Design the lower of two trays on a laboratory rocker. It tilts 20° each way about the y axis, under its centre, up to 80 times a minute.

Staining boxes up to 220 x 300 mm slide in by hand along y and are not clamped; they must not leave the tray in x. They stand on a loose rubber mat, 275.2 x 354 mm and 3.2 mm thick, which must lie flat. Its corners are notched by 22.4 x 23 mm for the posts, and four 16 mm holes clear the heads of the screws into the cradle. The tray rests on a steel cradle spanning x ±68 and y −92 to 75, with M4 threads at x −59 and 8, y −76 and 20. Four posts with M4 studs stand at x ±128, y ±165 and carry the upper level, with up to 7 kg on it.

The speed knob limits the length in x to 284 mm. Salty buffer and stain are spilt on it, and it is wiped with 70% ethanol. 1,000 a year.

Boxes can slide only down the slope, so the tray has lips at its two x ends and stays open at the y ends for loading. The lips are 14 mm high and stand 9.3 mm above the mat. They also stiffen the tray along y, where it overhangs the cradle by up to 103 mm and carries the posts.

The tray is 282 x 356 mm. With 1.5 mm inside bend radii, 276 mm of floor is flat, enough for the 275.2 mm mat.

Salt and ethanol call for 304 stainless, 1.5 mm thick, laser cut and bent. Polishing takes the burr off the long edges that hands pass, and passivating follows. The lips' ends are cut off at a slant over 12 mm, which removes four sharp corners. Post holes are 4.2 mm, close on the studs; the cradle's screws get 4.5 mm.

The model, in build123d:

```python
"""Lower tray."""

from math import radians, tan
from build123d import *

Z = Vector(0, 0, 1)
M4_CLEAR = 4.5
M4_CLOSE = 4.2
TRAY_L, TRAY_W, TRAY_T, LIP_H, LIP_CUT = 282, 356, 1.5, 14, 12
POSTS = [(x, y) for x in (-128, 128) for y in (-165, 165)]
TRAY_SCREWS = [(x, y) for x in (-59, 8) for y in (-76, 20)]


def skin(points, radii, inset=0):
    """Straights and bends through the corner points, moved to their right by inset."""
    corners = [Vector(p) for p in points]
    ways = [(b - a).normalized() for a, b in zip(corners, corners[1:])]
    here = corners[0] + ways[0].cross(Z) * inset
    with BuildLine() as line:
        for corner, before, after, radius in zip(corners[1:], ways, ways[1:], radii):
            run = radius * tan(radians(before.get_angle(after) / 2))
            start, end = corner - before * run + before.cross(Z) * inset, corner + after * run + after.cross(Z) * inset
            Line(here, start)
            TangentArc(start, end, tangent=before)
            here = end
        Line(here, corners[-1] + ways[-1].cross(Z) * inset)
    return line.wire()


def bent(points, thickness, radii=None):
    """The section of bent sheet, from its outer line run through clockwise."""
    outer, inner = (skin(points, radii or [2 * thickness] * len(points), inset) for inset in (0, thickness))
    with BuildSketch() as section:
        with BuildLine():
            add([outer, inner])
            Line(outer @ 0, inner @ 0)
            Line(outer @ 1, inner @ 1)
        make_face()
    return section.sketch


screws = TRAY_SCREWS

with BuildPart() as tray:
    with BuildSketch(Plane.XZ):
        add(bent([(TRAY_L / 2, LIP_H), (TRAY_L / 2, 0), (-TRAY_L / 2, 0), (-TRAY_L / 2, LIP_H)], TRAY_T))
    extrude(amount=TRAY_W / 2, both=True)
    with BuildSketch(Plane.YZ):
        Polygon((TRAY_W / 2, 2 * TRAY_T), (TRAY_W / 2, LIP_H), (TRAY_W / 2 - LIP_CUT, LIP_H), align=None)
        mirror(about=Plane.YZ)
    extrude(amount=TRAY_L / 2, both=True, mode=Mode.SUBTRACT)
    with Locations(*POSTS):
        Hole(M4_CLOSE / 2)
    for screw in screws:
        with Locations(screw):
            Hole(M4_CLEAR / 2)

result = tray.part
```
